Where a drone's arm plugs into the body, spray that gets into the hollow arm must not reach the electronics. The arm is a tube, 40 mm outside and 36 inside, pushed into a 40 mm bore until its end stands 4 mm from the bore's floor; a 35 mm opening leads on through that floor. From less than 1 mm off the floor, the bore's upper half is open round the gap. This part fills the gap. Three leads cross it, placed from the tube's axis: 4.5 mm ones at (8, 8) and (8, 0), and a 2.5 mm one at (13.5, 5). They carry plugs already, and on some arms the pattern is mirrored. With six arms on each aircraft, 3000 are needed a year.

The tube's end can do the sealing, so I use a foam disc 6 mm thick in the 4 mm gap. The tube squeezes its edge by 2 mm against the floor, and no glue or clip is needed. At 41 mm across it also presses lightly on the lower half of the 40 mm bore.

Closed-cell foam yields to that squeeze with little force and soaks up no water. Solid rubber of this thickness would hold the tube off its place.

The three holes fit the leads, and a 0.15 mm slit runs from each to the rim, so the disc goes round leads whose plugs are on. It is plain on both faces: turned over, it fits the mirrored arms. Laser cutting from sheet makes holes and slits together.

The part in build123d (millimetres):

```python
"""Lead grommet."""

import math
from build123d import *

def turned(x, y, angle):
    """The point (x, y), turned about the origin."""
    c, s = math.cos(math.radians(angle)), math.sin(math.radians(angle))
    return (x * c - y * s, x * s + y * c)


PLUS_LANE, MINUS_LANE, SIGNAL_LANE = (8, 8), (8, 0), (13.5, 5)  # x, y on the disc, from the tube's axis
LEAD_D = 4.5
SIGNAL_D = 2.5
BUNG_D = 41
BUNG_T = 6
SLIT = 0.15


def outward_slits(holes, d):
    """From each hole straight out to the rim."""
    return [(place, turned(d / 2, 0, math.degrees(math.atan2(place[1], place[0])))) for place, _ in holes]


ARM_WAYS = [(PLUS_LANE, LEAD_D), (MINUS_LANE, LEAD_D), (SIGNAL_LANE, SIGNAL_D)]
ARM_GROMMET = (BUNG_D, BUNG_T, ARM_WAYS, outward_slits(ARM_WAYS, BUNG_D))  # diameter, thickness, holes, slits


def grommet_sketch(d, holes):
    with BuildSketch() as disc:
        Circle(d / 2)
        for place, bore in holes:
            with Locations(place):
                Circle(bore / 2, mode=Mode.SUBTRACT)
    return disc.sketch


def slit_grommet(d, thickness, holes, slits):
    with BuildPart() as grommet:
        with BuildSketch():
            add(grommet_sketch(d, holes))
            for start, end in slits:
                SlotArc(Edge.make_line(start, end), SLIT, mode=Mode.SUBTRACT)
        extrude(amount=thickness)
    return grommet.part


result = slit_grommet(*ARM_GROMMET)
```
